Water leaves our tank valve sideways and has to go straight down into a garden hose of 19 mm bore. This part makes that turn, 100,000 times a year, at low cost.

Datum is the middle of the valve's end face, which is flat out to 28.4 mm diameter. The port is G1/2: a plain recess, 22 mm across and 3.5 mm deep, then thread to 19 mm deep. The user screws the part in over PTFE tape and may leave it for years, so the joint must not work loose.

Stay within 45 mm of the face and 52 mm below the pipe's axis. Keep a clear way of 13 mm. Pressure is only a tank's head, but someone will trip over the hose: allow for a single 100 N pull straight down.

I choose injection-moulded polypropylene, parted in the plane of the bend, over two straight cores that meet on the mitre. A swept bend would need a curved core. The bore is 13.6 mm at the corner and widens both ways for draft.

The male thread is taper R1/2 on a 16 mm spigot, cut after moulding, with 2.8 mm of full wall left at its root. Polypropylene relaxes, so a taper alone could loosen. A hexagon, 22.5 mm across flats and 4.7 mm thick, is therefore screwed home on the valve's end face. If it must back off to point down, only the taper holds it. With threads that start anywhere it nearly always must, by up to a turn, and the joint can then work loose. So both threads need a set start. On the spigot, the middle of a crest lies 8 mm from the hexagon's face, on the spout's side in the plane of the bend. I ask the valve's designer to cut the port so that the middle of a groove lies 8.05 mm from the end face, straight below the axis. Each moulding is clamped against that face for threading, and each distance is held within 0.025 mm. The hexagon then touches the face 0 to 20 degrees (0 to 0.1 mm of the 1.814 mm pitch) before the spout points down, and the last pull of the spanner brings it there. With a port that lacks this start the joint can still work loose, so the valve's designer must agree to it before the part is made.

The spout hangs 29 mm out, 32.5 mm from the first thread. A 100 N pull gives 3.25 N m on about 447 mm³, or 7 MPa.

The tail is 19 mm across and 26 mm long. Four barbs of 20 mm stretch the hose by 5 per cent, and their steep backs resist its pulling off.

The part in FreeCAD (millimetres):

```python
"""Elbow. Its origin is the middle of the hexagon's face toward the valve."""

import FreeCAD as App
import Part
from FreeCAD import Vector
from math import cos, radians, sin, tan

CORE_DRAFT = 0.6
CORE_SLOPE = tan(radians(CORE_DRAFT))
G_MAJOR = 20.955
R_GAUGE_L = 8.2
SPIGOT_L, ROOT_R, LEAD_IN = 16, 0.6, 1.3  # the thread runs out on the full wall
MOUTH = 0.5
ELBOW_BORE = 13.6
ELBOW_D, ELBOW_REACH, ELBOW_DROP, THROAT_R = 20, 29, 46, 4
ELBOW_AF, ELBOW_HEX_L, ELBOW_HEX_R, COLLAR_R = 22.5, 4.7, 0.4, 0.8
TAIL_D, TAIL_L = 19, 26  # for hose of 19 mm bore
BARBS, BARB_D, BARB_PITCH, BARB_BACK = 4, 20, 4, 0.4
Y_AXIS = (Vector(0, 0, 0), Vector(0, 1, 0))


def turned(*points):
    """A solid of revolution about z, from (radius, z) corners."""
    corners = [Vector(r, 0, z) for r, z in points]
    profile = Part.Face(Part.makePolygon(corners + corners[:1]))
    return profile.revolve(Vector(0, 0, 0), Vector(0, 0, 1), 360)


def spigot():
    """A male R1/2 thread that stands on z = 0, drawn plain as moulded; the full-form threading tool cuts its 1 in 16 taper."""
    # The thread has a set start: the middle of a crest lies 8 mm from the hexagon's face, on the spout's side
    root = G_MAJOR / 2 + (SPIGOT_L - R_GAUGE_L) * CORE_SLOPE
    tip = root - (SPIGOT_L - LEAD_IN) * CORE_SLOPE
    return turned((0, 0), (root, 0), (tip, SPIGOT_L - LEAD_IN), (tip - LEAD_IN, SPIGOT_L), (0, SPIGOT_L))


def taper(d, length):
    """The room of a core pin: d across at z = 0, and wider along z."""
    return Part.makeCone(d / 2, d / 2 + length * CORE_SLOPE, length)


def flats(af, length, corner):
    """Hexagon spanner flats that stand on z = 0, with one flat toward +y."""
    r = af / 2 / cos(radians(30))
    points = [Vector(r * cos(radians(a)), r * sin(radians(a)), 0) for a in range(0, 360, 60)]
    prism = Part.Face(Part.makePolygon(points + points[:1])).extrude(Vector(0, 0, length))
    uprights = [e for e in prism.Edges if abs(e.CenterOfMass.z - length / 2) < 1e-4]
    return prism.makeFillet(corner, uprights)


def edges_of(shape, curve):
    """The edges that run along the given type of curve; a sphere's poles have no curve."""
    return [e for e in shape.Edges if not e.Degenerated and isinstance(e.Curve, curve)]


def widest_circle(shape, x):
    """The circular edge of largest radius with its centre at x."""
    circles = [e for e in edges_of(shape, Part.Circle) if abs(e.Curve.Center.x - x) < 1e-4]
    return max(circles, key=lambda e: e.Curve.Radius)


corner = Vector(-ELBOW_REACH, 0, 0)
reach = Part.makeCylinder(ELBOW_D / 2, ELBOW_REACH)
drop = Part.makeCylinder(ELBOW_D / 2, ELBOW_DROP - TAIL_L)
elbow = (
    Part.makeSphere(ELBOW_D / 2, corner)
    .fuse(reach.rotated(*Y_AXIS, 90).translated(corner))
    .fuse(drop.rotated(*Y_AXIS, 180).translated(corner))
)
elbow = elbow.makeFillet(THROAT_R, edges_of(elbow, Part.Ellipse))

hexagon = flats(ELBOW_AF, ELBOW_HEX_L, COLLAR_R)
hexagon = hexagon.makeFillet(ELBOW_HEX_R, [e for e in hexagon.Edges if e.CenterOfMass.z > ELBOW_HEX_L - 1e-4])
elbow = elbow.fuse(hexagon.rotated(*Y_AXIS, -90))
elbow = elbow.makeFillet(COLLAR_R, [widest_circle(elbow, -ELBOW_HEX_L)])
elbow = elbow.fuse(spigot().rotated(*Y_AXIS, 90))
elbow = elbow.makeFillet(ROOT_R, [widest_circle(elbow, 0)])

barbs = [p for n in range(1, BARBS + 1) for p in ((BARB_D / 2, n * BARB_PITCH - BARB_BACK), (TAIL_D / 2, n * BARB_PITCH))]
tail = turned((0, 0), (TAIL_D / 2 - MOUTH, 0), (TAIL_D / 2, MOUTH), *barbs, (TAIL_D / 2, TAIL_L - MOUTH), (ELBOW_D / 2, TAIL_L), (0, TAIL_L))
elbow = elbow.fuse(tail.translated(Vector(-ELBOW_REACH, 0, -ELBOW_DROP)))

result = (
    elbow.cut(Part.makeSphere(ELBOW_BORE / 2, corner))
    .cut(taper(ELBOW_BORE, ELBOW_REACH + SPIGOT_L).rotated(*Y_AXIS, 90).translated(corner))
    .cut(taper(ELBOW_BORE, ELBOW_DROP).rotated(*Y_AXIS, 180).translated(corner))
)
Part.show(result)
```
